This part ends each of a spraying drone's six arms, joining the arm tube to the motor's plate and housing a speed controller that must shed heat; 1,200 are needed a year. With x outward from the rotor axis and heights from the tube's axis, the 25 mm carbon tube ends at x = −40 and has a level 3.3 mm cross-hole at −59.5, the plate's underside lies at +6 with M3 screws at (±34, ±14), the 40 × 26 × 9 mm controller is centred at x = 9 with its sockets facing the tube, through which a 10 × 5.5 mm plug arrives, the motor's three 2.4 mm phase leads keep a spare loop in the tube's end, and some arms carry a spray nozzle below on M3 screws at (12, ±13). The rotor lifts with 52 N and twists with 1.5 N m about its axis, the arm rises 4° outward, and water gets in.

I combine a tube clamp and an open-topped box, milled in one piece from 6061, so the controller's heat passes straight into metal in the rotor's wash.

The bay is 60 × 30 mm and 12 mm deep, leaving 3 mm above the controller for screw heads. Its 4 mm floor spreads the heat and takes the nozzle's threads, which every mount has, so one part serves all arms. The 8 mm end walls hold the plate's four screws.

The collar grips 26 mm of tube in a 25.05 mm bore. A 1.5 mm slit underneath is drawn shut by two M3 screws. At the collar's mouth the lift gives 52 N × 66 mm = 3.4 N m. Side holes of 3.3 mm match the tube's cross-hole, so rivets can fix the rotor upright.

A 22 × 10 mm passage lets the plug from tube to bay, and the phase leads' spare loop from bay to tube. Since the arm rises outward, the 3 mm drain is at the bay's inner end.

CAD program (build123d, mm):

```python
"""Motor mount. x runs outward, with the rotor's axis at x = 434 and the tube's axis at z = 7."""

from build123d import *

PITCH = {3: 0.5, 4: 0.7, 5: 0.8}
CLEAR = {3: 3.4, 4: 4.5, 5: 5.3}
COUNTERBORE = {3: 6, 4: 8}
LEAD_IN = 0.4
SLIT = 1.5
DRAIN_D = 3
TAP_DEPTH = 7
FLANGE_X = 10
FLANGE_T = 4
FLANGE_D = 30
TUBE_L = 380
TUBE_Z = 7
TUBE_BORE = 25.05
TUBE_X = FLANGE_X + FLANGE_T
SLEEVE_D, LUG_W, LUG_LOW, LUG_FILLET, LUG_CORNER = 28.5, 14, -13, 5.5, 1.5
CLAMP_SCREW_Z, CLAMP_SEAT = -9.5, 5
SAW_D, SAW_Z = 25, -17
WINDOW = (3.5, 16)
RIVET_HOLE = 3.3
MOTOR_X, COLLAR_X = 434, 368
BOX_L, BOX_W, BOX_LOW, BOX_HIGH, BOX_CORNER = 76, 36, -3, 13, 3
BOX_X = MOTOR_X - BOX_L / 2
BAY, BAY_FLOOR, BAY_CORNER, BAY_WAY, BAY_WAY_Z, BAY_DRAIN_X = (60, 30), 1, 4.5, (22, 10), 6.5, 406
MOUNT_SCREWS, MOUNT_WINDOWS, MOUNT_SLIT_END, MOUNT_RIVET = (374.5, 389.5), (382,), 388, 374.5
LID_SCREWS = [(x, y) for x in (-34, 34) for y in (-14, 14)]
NOZZLE_X = 446
NOZZLE_SCREWS = ((0, -13), (0, 13))
UP = (Align.CENTER, Align.CENTER, Align.MIN)
CUT = Mode.SUBTRACT
PY = (0, 1, 0)
NY = (0, -1, 0)
PZ = (0, 0, 1)
NZ = (0, 0, -1)


def aim(at, way):
    """A place whose z points along way."""
    return Plane(origin=at, z_dir=way).location


def lead_in(at, way, d):
    """The chamfer at the mouth of a bore."""
    with Locations(aim(at, way)):
        Cone(d / 2 + LEAD_IN, d / 2, LEAD_IN, align=UP, mode=CUT)


def peg(at, way, d, length, mode=Mode.ADD):
    with Locations(aim(at, way)):
        Cylinder(d / 2, length, align=UP, mode=mode)


def bore(at, way, d, depth):
    peg(at, way, d, depth, CUT)


def tapped(at, way, d, depth):
    """A blind thread, drilled three pitches deeper."""
    bore(at, way, d, depth)
    bore(at, way, d - PITCH[d], depth + 3 * PITCH[d])


def sleeve_outline(d, x, low=LUG_LOW):
    """A round sleeve with the clamp's lug under it, across the arm at x."""
    with BuildSketch(Plane.YZ.offset(x)) as outline:
        with Locations((0, TUBE_Z)):
            Circle(d / 2)
            Rectangle(LUG_W, TUBE_Z - low, align=(Align.CENTER, Align.MAX))
        corners = [v for v in outline.vertices() if abs(abs(v.X) - LUG_W / 2) < 0.01]
        fillet([v for v in corners if v.Y > LUG_LOW + 0.01], LUG_FILLET)
        chamfer([v for v in outline.vertices() if abs(v.Y - low) < 0.01], LUG_CORNER)
    return outline.sketch


def tube_clamp(mouth, floor, slit_end, screws, windows, rivet):
    """Bore, slit, side windows, rivet holes and pinch screws of a sleeve that is open at x = mouth."""
    way = 1 if floor > mouth else -1
    bore((mouth, 0, TUBE_Z), (way, 0, 0), TUBE_BORE, abs(floor - mouth))
    lead_in((mouth, 0, TUBE_Z), (way, 0, 0), TUBE_BORE)
    bore((rivet, -FLANGE_D, TUBE_Z), PY, RIVET_HOLE, 2 * FLANGE_D)
    with BuildSketch(Plane.XZ) as slit:
        SlotCenterPoint((mouth, SAW_Z), (slit_end, SAW_Z), SAW_D)
    extrude(slit.sketch, amount=SLIT / 2, both=True, mode=CUT)
    with BuildSketch(Plane.XZ) as window:
        with Locations(*[(x, TUBE_Z) for x in windows]):
            SlotOverall(WINDOW[1], WINDOW[0], rotation=90)
    extrude(window.sketch, amount=FLANGE_D, both=True, mode=CUT)
    for x in screws:
        bore((x, 0, CLAMP_SCREW_Z), PY, 3, FLANGE_D)
        bore((x, 0, CLAMP_SCREW_Z), NY, CLEAR[3], FLANGE_D)
        bore((x, -CLAMP_SEAT, CLAMP_SCREW_Z), NY, COUNTERBORE[3], FLANGE_D)


with BuildPart() as mount:
    with BuildSketch(Plane.XY.offset(BOX_LOW)) as box:
        with Locations((MOTOR_X, 0)):
            Rectangle(BOX_L, BOX_W)
        fillet(box.vertices().group_by(Axis.X)[-1], BOX_CORNER)
    extrude(amount=BOX_HIGH - BOX_LOW)
    extrude(sleeve_outline(SLEEVE_D, COLLAR_X), amount=BOX_X - COLLAR_X)
    with BuildSketch(Plane.XY.offset(BAY_FLOOR)):  # the speed controller's bay
        with Locations((MOTOR_X, 0)):
            RectangleRounded(*BAY, BAY_CORNER)
    extrude(amount=BOX_HIGH - BAY_FLOOR, mode=CUT)
    tube_clamp(COLLAR_X, TUBE_X + TUBE_L, MOUNT_SLIT_END, MOUNT_SCREWS, MOUNT_WINDOWS, MOUNT_RIVET)
    with BuildSketch(Plane.YZ.offset(COLLAR_X)):  # passes the supply plug, and the phase leads' spare loop
        with Locations((0, BAY_WAY_Z)):
            SlotOverall(*BAY_WAY)
    extrude(amount=MOTOR_X - COLLAR_X, mode=CUT)
    bore((BAY_DRAIN_X, 0, BOX_LOW), PZ, DRAIN_D, BAY_FLOOR - BOX_LOW)  # drains the bay's low end
    for x, y in LID_SCREWS:
        tapped((MOTOR_X + x, y, BOX_HIGH), NZ, 3, TAP_DEPTH)
    for x, y in NOZZLE_SCREWS:  # for a nozzle
        bore((NOZZLE_X + x, y, BOX_LOW), PZ, 3, BAY_FLOOR - BOX_LOW)

result = mount.part
```
